Sits on the end of one stator tooth, where the coil's wire turns round. One at each end of twelve teeth, so 120,000 a year.

- Tooth: 10.5 mm wide, from 33.5 to 55 mm from the axis; the next one stands at 30°. The stack's end face is z = 0.
- Slot liners stand 3 mm out of the stack on both sides of the tooth.
- Coil: 54 turns of 1.06 mm wire under tension. The winding is 2.2 mm thick at its inner end and 7.4 at its outer end.
- Rotor: radius 31.3 mm, spinning inside.
- At one end of the stack a ring board, 74 to 116 mm in diameter, rests at z = 15.
- Housing bore round it: 121 mm.
- Class F heat; resin sets it in place afterwards.

Wire tension and class F heat call for a stiff, heat-proof plastic, and the volume for a mould: PPS with 40 % glass.

- The bridge over the tooth is 4.5 mm high. That lifts the wire 1.5 mm above the liners' ends, and its top edges are rounded to R1.5 so the enamel is not bent over a corner.
- The inner wall is 9 mm high, above the coil's 4.5 + 2.2 = 6.7, and keeps wire off the rotor. It is 1.3 mm thick and ends at 32.2 mm, so 0.9 mm stays free to the rotor.
- The outer wall is 15 mm high. It holds back the coil and carries the board 3 mm above it. At 26 mm wide it clears its neighbours and the housing.
- A pocket from below leaves 1.8 mm walls in the bridge, close to the other walls, against sink marks.
- The flat foot is the parting face, and 1° of draft lets everything above it pull one way.

The model, in build123d:

```python
"""Tooth cap."""

import math
from build123d import *

DRAFT = 1
TOOTH_W = 10.5
SHOE_AT = 33.5
YOKE_AT = 55
LINER_OVER = 3  # creepage from the wire to the stack's face
CAP_BRIDGE, CAP_EDGE_R, CAP_WALL = LINER_OVER + 1.5, 1.5, 1.8
CAP_INNER_T, CAP_INNER_W, CAP_INNER_H = 1.3, 14, 9
CAP_OUTER_T, CAP_OUTER_W, CAP_OUTER_H = 2, 26, 15


def tan(degrees):
    return math.tan(math.radians(degrees))


def outline(corners, plane=Plane.XY):
    """A face from corners (x, y) or (x, y, radius)."""
    if sum(a[0] * b[1] - b[0] * a[1] for a, b in zip(corners, corners[1:] + corners[:1])) < 0:
        corners = corners[::-1]
    with BuildSketch(plane) as sketch:
        with BuildLine():
            radii = [c[2] if len(c) > 2 else 0 for c in corners]
            if any(radii):
                FilletPolyline([c[:2] for c in corners], radius=radii, close=True)
            else:
                Polyline([c[:2] for c in corners], close=True)
        make_face()
    return sketch.sketch


def cap_hollow():
    """The tooth cap's bridge is cored out from its foot."""
    with BuildPart() as core:
        with BuildSketch():
            with Locations(((SHOE_AT + YOKE_AT) / 2, 0)):
                RectangleRounded(YOKE_AT - SHOE_AT - 1, TOOTH_W - 2 * CAP_WALL, 1)
        extrude(amount=CAP_BRIDGE - CAP_WALL, taper=2 * DRAFT)
        fillet(core.faces().sort_by(Axis.Z)[-1].edges(), 0.5)
    return core.part


with BuildPart() as cap:
    # the bridge that the wire bends over
    foot = TOOTH_W / 2
    head = foot - CAP_BRIDGE * tan(DRAFT)
    extrude(outline([(-foot, 0), (foot, 0), (head, CAP_BRIDGE, CAP_EDGE_R), (-head, CAP_BRIDGE, CAP_EDGE_R)], Plane.YZ.offset(SHOE_AT - 0.5)), amount=YOKE_AT - SHOE_AT + 1, dir=(1, 0, 0))
    # the inner wall keeps the coil off the rotor; the outer one carries the board
    for at, thick, wide, high in ((SHOE_AT - CAP_INNER_T / 2, CAP_INNER_T, CAP_INNER_W, CAP_INNER_H), (YOKE_AT + CAP_OUTER_T / 2, CAP_OUTER_T, CAP_OUTER_W, CAP_OUTER_H)):
        with BuildSketch():
            with Locations((at, 0)):
                RectangleRounded(thick, wide, 0.4)
        extrude(amount=high, taper=DRAFT)
        fillet(cap.edges(Select.NEW).filter_by_position(Axis.Z, 0.1, high), 0.4)
    add(cap_hollow(), mode=Mode.SUBTRACT)

result = cap.part
```
